- Front or back beam of a workshop press's head. It takes the ram's upward thrust to two posts. Datum: the press's centreline and the beam's lower edge.
- Posts: upright flats 100 mm wide, centres 450 mm to either side, lying against the beam's inner face from the datum up to 235 mm.
- Thrust: 368 kN per beam, from a flat plate 315 mm wide that bears on the lower edge. It may stand up to 160 mm off centre.
- Welded to the inner face: two 20 x 20 mm bars, 592 mm long, with tops at 20 and 95 mm; a cross web 8 mm thick, 235 mm high, 300 mm to the right; a 20 x 20 mm bar, 400 mm long, along the upper edge.
- A gauge fitting with M20 thread passes through 331 mm to the right, 167 mm up.
- Unheated workshop. 1,000 a year.

The centred load bends the beam most. Half of 368 kN acts on a lever of 450 - 315/4 = 371 mm, which makes 68 kNm. A plate of 20 x 295 mm has a section modulus of 290,000 mm³, so the stress is 236 MPa without help from the welded bars. S355 at this thickness yields at 345 MPa.

The moment falls towards the posts, so the shoulders slope from 295 mm down to 235 mm at the ends, which saves about 3 kg. The flat top is 410 mm long and carries the 400 mm bar. The plate ends 510 mm from the centre, 10 mm beyond each post, which gives the outer weld a ledge.

The outline and the 21 mm gauge hole are laser cut in one go, and the hole is still wider than the plate is thick. Corners have a 3 mm radius. Paint follows after welding.

The model, in CadQuery:

```python
"""Head plate."""

import cadquery as cq

POST_H = 1750
HEAD_W, HEAD_T, HEAD_Z, HEAD_TOP, CROWN_W = 1020, 20, 1515, 1810, 410
GAUGE_X = 331
GAUGE_Z = 1682

half = [(HEAD_W / 2, 0), (HEAD_W / 2, POST_H - HEAD_Z), (CROWN_W / 2, HEAD_TOP - HEAD_Z)]
plate = (
    cq.Workplane("XY")
    .workplane(offset=-HEAD_T / 2)
    .polyline(half + [(-x, y) for x, y in half[::-1]])
    .close()
    .extrude(HEAD_T)
    .edges("|Z")
    .fillet(3)
    .faces(">Z")
    .workplane(origin=(0, 0, 0))
    .pushPoints([(GAUGE_X, GAUGE_Z - HEAD_Z)])
    .hole(21)
)

result = plate
```
